- Upper half of a cranked boom that carries the cable sheave of a well winch out over the hole.
- Lower end: meets a post of 60 × 40 mm steel tube at the knee. The post leans 14 degrees forward of upright and the arm rises at 39 degrees, so the crank turns by 37 degrees.
- Upper end: a welded fork carries a 130 mm sheave, whose axis lies 579 mm along the arm from the knee and 44 mm above the arm's centre line. The fork needs a flat end to start from.
- Worst load: a snagged cable, with 190 N m at the knee in the upright plane and 170 N m sideways together.
- Outdoors, in rain. 120 a year.

The arm is bent both ways at once, so it needs a closed section. Taking S235 tube of 60 × 40 × 2 mm, with the 60 mm upright, lets it meet the post wall to wall. Its section moduli are about 6,200 and 5,000 mm³. The knee then sees 190/6.2 + 170/5.0 = 65 MPa, well below the yield of 235 MPa, which leaves room for the weld.

The saw halves the 37 degree turn: an 18.5 degree mitre here meets the same on the post, so both cut faces have the same outline. The outer end is sawn square.

The length on the centre line is 493 mm. That stops 86 mm short of the sheave's axis and 21 mm short of its rim, which leaves room for the fork's back plate. The tube has no holes; it is open to the post at the knee.

The model, in OpenSCAD:

```openscad
// Boom arm. Its origin is the knee; Z runs along its centre line to the fork, and X points to its upper side.

$fn = 96;

TUBE_WIDE = 40;
HEAVY_WALL = 2;
TUBE_CORNER = 3;
BOOM_RISE = 39;
BOOM_LEAN = 14;
ARM_DEEP = 60;
ARM_REACH = 493;
KNEE_MITRE = (90 - BOOM_LEAN - BOOM_RISE) / 2;

module rounded_rectangle(w, h, r) {
    offset(r = r)
        square([w - 2 * r, h - 2 * r], center = true);
}

module tube_section(w, h, wall) {
    difference() {
        rounded_rectangle(w, h, TUBE_CORNER);
        rounded_rectangle(w - 2 * wall, h - 2 * wall, TUBE_CORNER - wall);
    }
}

difference() {
    translate([0, 0, -ARM_DEEP])
        linear_extrude(height = ARM_REACH + ARM_DEEP)
            tube_section(ARM_DEEP, TUBE_WIDE, HEAVY_WALL);

    // The mitre at the knee
    rotate([0, KNEE_MITRE, 0])
        translate([-2 * ARM_DEEP, -TUBE_WIDE, -2 * ARM_DEEP])
            cube([4 * ARM_DEEP, 2 * TUBE_WIDE, 2 * ARM_DEEP]);
}
```
